- Corner member of a cabinet frame in a mobile robot; four per robot, 400 a year.
- Datum: its foot, which stands on a base plate. An M5 screw comes up from below and enters 13 mm.
- A top plate rests on it, 473 mm above the foot. Its M5 screw enters 12 mm.
- Four horizontal rails, 20 mm square and tapped M5 in their ends, butt against one face at heights of 56, 96, 132 and 451 mm.
- A flat cover lies against the outer flank. Behind the face opposite the rails there are 10 mm to the next cover, enough for screw heads.
- Hinge brackets and cable clips with M4 screws must be fixable at heights chosen later.
- Load: 390 N down, plus 50 N sideways at the top.

Attachment at heights not yet known settles the section. A 20 x 20 mm aluminium profile with 5 mm slots takes M4 nuts at any height that the rails leave free, and it matches the rails' width. Plain tube would need a hole or an insert for every clip.

The piece is sawn to 473 mm. Its 4.2 mm core is tapped M5, 16 mm deep at both ends, which covers the 13 and 12 mm that the screws enter.

Each rail is held by one screw through the upright into the rail's end, so there are four 5.2 mm cross holes at the rail heights. The highest lies 22 mm below the top. Its edge is 3.4 mm beyond the end of the thread, so the two don't meet.

Apart from these holes, the outside faces stay as extruded.

The model, in CadQuery:

```python
"""Frame upright."""

import cadquery as cq

PLINTH_Z = 197
PLINTH_T = 12
BAND_Z = PLINTH_Z + PLINTH_T
PROFILE, PROFILE_CORE, SLOT_W, SLOT_LIP, SLOT_DEEP, SLOT_ROOM = 20, 4.2, 5, 1.8, 6.3, 11.2
BAND_RAILS, PANEL_RAILS = (265, 305), (341, 660)
PROFILE_THREAD = 16
TOP_PLATE_Z = 682
UPRIGHT_L = TOP_PLATE_Z - BAND_Z


def profile_outline():
    """A 20 x 20 slot 5 profile, as the points of its outline."""
    half, under, floor = PROFILE / 2, PROFILE / 2 - SLOT_LIP, PROFILE / 2 - SLOT_DEEP
    flank = [(half - 0.8, half), (SLOT_W / 2, half), (SLOT_W / 2, under), (SLOT_ROOM / 2, under), (SLOT_ROOM / 2, floor + 3), (SLOT_ROOM / 2 - 3, floor)]
    side = flank + [(-x, y) for x, y in reversed(flank)]
    return [(c * x - s * y, s * x + c * y) for c, s in ((1, 0), (0, 1), (-1, 0), (0, -1)) for x, y in side]


def profile_bar(length):
    return (
        cq.Workplane("XY")
        .polyline(profile_outline()).close()
        .moveTo(0, 0).circle(PROFILE_CORE / 2)
        .extrude(length)
        .faces(">Z").workplane(origin=(0, 0, length)).hole(5, PROFILE_THREAD)
        .faces("<Z").workplane(origin=(0, 0, 0)).hole(5, PROFILE_THREAD)
    )


UPRIGHT_HOLES = [(0, z - BAND_Z) for z in BAND_RAILS + PANEL_RAILS]

bores = (
    cq.Workplane("XZ")
    .pushPoints(UPRIGHT_HOLES)
    .circle(5.2 / 2)
    .extrude(PROFILE / 2, both=True)
)

result = profile_bar(UPRIGHT_L).cut(bores)
```
